Under the flat belly of a toy quadcopter hangs a holder for its battery and camera. Datum: the belly face at the aircraft's middle; nose toward −y, depths downward.

- Battery: 18 g, 25 × 8.5 mm, 44 to 46 mm long, slid in by hand from the tail. Its rear end rests on a door at y = 33.2. A 5 mm foam pad ahead of it is squeezed 1.5 mm by a 45 mm pack.
- Door: turns on a 1.6 mm vertical peg at (15.6, 34.9), whose lower end is 10.4 mm deep. Its latch runs along the −x side, out to x = −18.3 and forward to y = 8.3, and hooks 1.5 mm behind something at y = 11.6.
- Camera: axis 12.2 mm deep, looking forward. The bezel seats at y = −26, with a 10.4 mm spigot and a 14.8 mm ring. The 8 mm square sensor block ends 7.55 mm behind that face and must sit level.
- Belly: pilot holes for 1.7 mm screws at (±20.4, ±24.6).

Nothing may hang deeper than 22 mm. The tool may have one slide. 100,000 a year.

I make one open-topped tray in ABS and let the belly close it. The wall is 1.1 mm. The bay is 26 mm wide at the top and 9.3 mm high, so a 25 × 8.5 mm pack slides freely after draft. A bulkhead at y = −15.3 carries the foam, and separates the bay from the camera's well.

The well drops to 19.6 mm, inside the 22 mm limit. Its front face and bezel hole point forward, across the mould's opening, and use the one slide. A saddle with a square notch, 0.03 mm of play a side, keeps the sensor block level.

At the tail, a lug carries the door's lower peg, and a half-round cut in the floor lets a thumb draw the pack out. The −x wall has the catch for the latch. A fin ahead of it stands further out than the catch and keeps knocks off the latch's end. Four flat ears reach the belly's screws.

The part in CadQuery (millimetres):

```python
"""Battery cradle. The cell slides in from the tail; the camera sits in the well at the nose. z = 0 lies 9.3 above the belly face."""

import math
import cadquery as cq

ARMS = {"front left": (1, -1), "front right": (-1, -1), "rear right": (-1, 1), "rear left": (1, 1)}
RIB = 1.1
DRAFT, FINE_DRAFT = 1.0, 0.6  # on walls, catch, fin and saddle; on the bulkhead and in the saddle's notch
GLUE_GAP = 0.08  # a side
BELLY_DEPTH = 9.3
CLEAR_D = 1.9
BOSS_D = 3.5
CELL_L = 45
PAD_T = 5
PAD_SQUEEZE = 1.5
CRADLE_X, CRADLE_FRONT, CRADLE_REAR, CRADLE_DEPTH, CRADLE_WALL = 14.1, -21, 33, 19.7, 1.1
CRADLE_SCREW = (20.4, 24.6)
THUMB_R = 7
HINGE = (15.6, 34.9)
HINGE_HOLE_D = 1.8
KNUCKLE_R = 1.7
DOOR_GAP = 0.2
CATCH_Y = 11.6
CATCH_H = 1.75
SHIELD_X, SHIELD_Y = -19, -1  # a fin ahead of the latch's tab keeps knocks off it
CELL_Y = CRADLE_REAR + DOOR_GAP - CELL_L / 2
BULKHEAD_Y = CELL_Y - CELL_L / 2 - PAD_T + PAD_SQUEEZE  # between the bay and the camera's well
CAMERA_Z, CAMERA_FACE_Y, CAMERA_BOX_X = -21.5, -26, 8.8
BEZEL_R = 7.4
BEZEL_SPIGOT_D = 10.4
BARREL_SEAT = 1.15
BARREL_L = 4
SENSOR_W = 8
SENSOR_T = 2.4
SENSOR_Y, SENSOR_PLAY = CAMERA_FACE_Y + BARREL_SEAT + BARREL_L + SENSOR_T, 0.03  # back of the sensor block; a side in its saddle


def tan(degrees):
    return math.tan(math.radians(degrees))


def outline(corners, z, inset=0.0):
    """A closed wire at height z through corners (x, y, radius), moved inward by inset."""
    points = [cq.Vector(c[0], c[1], z) for c in corners]
    sense = math.copysign(1, sum(a.x * b.y - b.x * a.y for a, b in zip(points, points[1:] + points[:1])))
    bends = []
    for k, point in enumerate(points):
        a, b = (point - points[k - 1]).normalized(), (points[(k + 1) % len(points)] - point).normalized()
        turn = math.atan2(a.cross(b).z, a.dot(b)) * sense
        point = point + cq.Vector(0, 0, sense).cross(a + b) * (inset / (1 + a.dot(b)))
        r = max(corners[k][2] - math.copysign(1, turn) * inset, 0.2) if len(corners[k]) > 2 else 0
        reach = r * math.tan(abs(turn) / 2)
        bends.append((point - a * reach, point + (b - a).normalized() * (r / math.cos(turn / 2) - r), point + b * reach) if r else (point,))
    edges = []
    for bend, following in zip(bends, bends[1:] + bends[:1]):
        edges += [cq.Edge.makeThreePointArc(*bend)] if len(bend) > 1 else []
        edges.append(cq.Edge.makeLine(bend[-1], following[0]))
    return cq.Wire.assembleEdges(edges)


def prism(corners, *levels):
    """A solid on that outline through levels (z, inset)."""
    return cq.Workplane(obj=cq.Solid.makeLoft([outline(corners, *level) for level in levels], True))


def drafted(corners, root, end, draft=DRAFT, inset=0.0):
    """A rib or pocket that has the outline at its end, and grows toward its root."""
    return prism(corners, (root, inset - abs(end - root) * tan(draft)), (end, inset))


def oblong(x0, x1, y0, y1, *radius):
    return [(x0, y0, *radius), (x1, y0, *radius), (x1, y1, *radius), (x0, y1, *radius)]


CRADLE_SCREWS = [(sx * CRADLE_SCREW[0], sy * CRADLE_SCREW[1]) for sx, sy in ARMS.values()]


def cradle_body(depth=0.0):
    """Battery bay and camera well; with a depth, the surface that far under the skin."""
    top, floor, keel = -BELLY_DEPTH + bool(depth), depth - CRADLE_DEPTH, CAMERA_Z - BEZEL_R - 1
    face, rear = CAMERA_FACE_Y - (0 if depth else 1), CRADLE_REAR + (4 if depth else DOOR_GAP)
    side = [(CRADLE_X, rear), (CRADLE_X, CRADLE_FRONT, 2), (CAMERA_BOX_X, CRADLE_FRONT, 0.5), (CAMERA_BOX_X, face)]
    inset = lambda z: depth + (-BELLY_DEPTH - z) * tan(DRAFT)
    r = BEZEL_R - depth
    body = (
        cq.Workplane("XZ", origin=(0, face, 0))
        .moveTo(-r, CAMERA_Z)
        .threePointArc((0, CAMERA_Z - r), (r, CAMERA_Z))
        .lineTo(r + 0.2, floor + 0.5)
        .lineTo(-r - 0.2, floor + 0.5)
        .close()
        .extrude(face - BULKHEAD_Y - 1)
        .intersect(prism(oblong(-CRADLE_X, CRADLE_X, face, BULKHEAD_Y), (floor + 0.5, inset(floor + 0.5)), (keel, inset(keel))))
        .union(prism(side + [(-x, y, *r) for x, y, *r in side[::-1]], (top, inset(top)), (floor, inset(floor))))
    )
    if not depth:
        body = body.cut(cq.Workplane("XZ", origin=(0, CAMERA_FACE_Y, 0)).rect(100, 100).extrude(5))
    return body


def doorway():
    return drafted(oblong(-25, 25, CRADLE_REAR, CRADLE_REAR + 10), 1 - BELLY_DEPTH, CRADLE_WALL - CRADLE_DEPTH)


def bezel_hole():
    return (
        cq.Workplane("XZ", origin=(0, CAMERA_FACE_Y, CAMERA_Z))
        .circle(BEZEL_SPIGOT_D / 2 + GLUE_GAP)
        .extrude(-(CRADLE_WALL + 0.6))
    )


floor, lug, notch = CRADLE_WALL - CRADLE_DEPTH, KNUCKLE_R + 0.9, SENSOR_W / 2 + SENSOR_PLAY
fittings = (
    drafted(oblong(-CRADLE_X, CRADLE_X, BULKHEAD_Y - RIB, BULKHEAD_Y), floor - 0.3, -BELLY_DEPTH - 1, FINE_DRAFT)
    .union(drafted(oblong(-BEZEL_R, BEZEL_R, SENSOR_Y - RIB - 0.4, SENSOR_Y - 0.4), CAMERA_Z - BEZEL_R, CAMERA_Z + 2))  # saddle
    .cut(drafted(oblong(-notch, notch, SENSOR_Y - 3, SENSOR_Y + 0.5), CAMERA_Z + 3, CAMERA_Z - notch, FINE_DRAFT))
    .intersect(cradle_body(CRADLE_WALL / 2))
)

cradle = cradle_body()
for x, y in CRADLE_SCREWS:
    mid_x, mid_y = (x + math.copysign(CRADLE_X - 2, x)) / 2, y if y > 0 else (y + CRADLE_FRONT + 2) / 2
    dx, dy = x - mid_x, y - mid_y
    cradle = cradle.union(
        cq.Workplane("XY", origin=(mid_x, mid_y, -BELLY_DEPTH))
        .slot2D(2 * math.hypot(dx, dy) + BOSS_D + 0.8, BOSS_D + 0.8, math.degrees(math.atan2(dy, dx)))
        .extrude(-CRADLE_WALL)
    )
cradle = (
    cradle
    .union(drafted(oblong(-CRADLE_X - CATCH_H + 0.15, 0.5 - CRADLE_X, CATCH_Y + 0.1, CATCH_Y + 1.4), -BELLY_DEPTH, floor))  # catch
    .union(drafted(oblong(SHIELD_X, 0.5 - CRADLE_X, SHIELD_Y - RIB / 2, SHIELD_Y + RIB / 2), -BELLY_DEPTH, floor))
    .cut(cradle_body(CRADLE_WALL))
    .cut(doorway())
    .union(fittings)
)

hinge_lug = (
    cq.Workplane("XY", origin=(0, 0, -CRADLE_DEPTH))
    .add(outline([(CRADLE_X - 5, CRADLE_REAR), (HINGE[0] + lug, CRADLE_REAR, 1.5), (HINGE[0] + lug, HINGE[1] + lug, 2), (HINGE[0] - lug, HINGE[1] + lug, 2)], -CRADLE_DEPTH))
    .toPending()
    .moveTo(*HINGE)
    .circle(HINGE_HOLE_D / 2)
    .extrude(CRADLE_WALL)
)
# a thumb draws the cell out here
thumb_hole = cq.Workplane("XY", origin=(0, CRADLE_REAR, floor)).circle(THUMB_R).extrude(-CRADLE_WALL)
screw_holes = (
    cq.Workplane("XY", origin=(0, 0, -BELLY_DEPTH))
    .pushPoints(CRADLE_SCREWS)
    .circle(CLEAR_D / 2)
    .extrude(-CRADLE_WALL)
)

result = cradle.union(hinge_lug).cut(thumb_hole).cut(bezel_hole()).cut(screw_holes)
```
